A gantry runway is welded from a bottom flange, an upright web and a box tube on top. The web is in two lengths; this is the rear one.

Lengths count from the runway's front end:
1. The runway ends at 10,000 mm, against a square end plate.
2. The front web reaches to 4,500 mm. The two webs are joined by a full-strength butt weld, dressed flush.
3. The flange's top and the box's underside are 180 mm apart.
4. Track rollers run on the flange, 98 mm either side of the web's middle. Each carries 4.5 kN, but one may have to carry its partner's load as well.
5. Shear in the web reaches 29 kN.

Each machine has two runways, and one machine is built a year.

One roller carrying for two is the hard case. It puts 9 kN at 98 mm, or 0.88 kNm, into the web as sideways bending. If the load spreads over 180 mm of length, a 15 mm web sees about 130 MPa. An 8 mm web would see some 460 MPa and yield. Shear adds little: 29 kN over 180 × 15 mm is 11 MPa.

So this is a 180 × 15 flat in S355, 5,500 mm long over its ends, sawn to length.

The butt weld must go right through, so the front end is bevelled at 30 degrees. With the other web it forms a 60 degree V. Taking 0.5 mm off the feather edge leaves a root face of 0.9 mm, which will not burn away at once. The rear end stays square for the end plate.

The part in build123d (millimetres):

```python
"""Runway web, along x to the rear; x = 0 is the middle of the bevel, 4503.8 from the runway's front end."""

from collections import namedtuple
from math import cos, radians, sin, tan
from build123d import *

X = Vector(1, 0, 0)
Bar = namedtuple("Bar", "w h wall length start end", defaults=(0, 0))  # along x; wall 0 is solid; start and end are mitres


def polar(radius, angle, x=0, y=0):
    return x + radius * cos(radians(angle)), y + radius * sin(radians(angle))


def root_reach(flat):
    """From the middle of a flat's bevel to its root face."""
    return flat.w / 2 * tan(radians(WELD_BEVEL)) - ROOT_STOCK


def root_plane(flat):
    """The root face of a bevelled flat, looking out of it."""
    return Plane(X * (flat.length + root_reach(flat)), z_dir=X) if flat.end else Plane(-X * root_reach(flat), z_dir=-X)


def butted(flat, joint):
    """The two lengths of a flat whose bevelled ends meet at their root faces."""
    back = root_reach(flat)
    return flat._replace(length=joint - back, end=WELD_BEVEL), flat._replace(length=flat.length - joint - back, start=-WELD_BEVEL)


RUNWAY_LENGTH = 10000
WELD_BEVEL = 30
WEB_JOINT = 4500
ROOT_STOCK = 0.5  # ground off each bevel's feather edge, for a root face of 0.9
WEB_FLAT = Bar(15, 180, 0, RUNWAY_LENGTH)
SHORT_RUNWAY_WEB, RUNWAY_WEB = butted(WEB_FLAT, WEB_JOINT)


def stock(bar):
    """Length of stock that holds both mitres."""
    return bar.length + (2 * bar.w if bar.start or bar.end else 0)


def profile(bar):
    """Section of a cold-formed tube or a flat, where its stock begins."""
    with BuildSketch(Plane.YZ.offset((bar.length - stock(bar)) / 2)) as sketch:
        if bar.wall:
            RectangleRounded(bar.w, bar.h, 2 * bar.wall)
            RectangleRounded(bar.w - 2 * bar.wall, bar.h - 2 * bar.wall, bar.wall, mode=Mode.SUBTRACT)
        else:
            Rectangle(bar.w, bar.h)
    return sketch.sketch


def mitre(bar):
    split(bisect_by=Plane((0, 0, 0), z_dir=(*polar(1, -bar.start), 0)), keep=Keep.TOP)
    split(bisect_by=Plane((bar.length, 0, 0), z_dir=(*polar(1, -bar.end), 0)), keep=Keep.BOTTOM)


with BuildPart() as part:
    extrude(profile(RUNWAY_WEB), amount=stock(RUNWAY_WEB))
    mitre(RUNWAY_WEB)
    split(bisect_by=root_plane(RUNWAY_WEB), keep=Keep.BOTTOM)

result = part.part
```
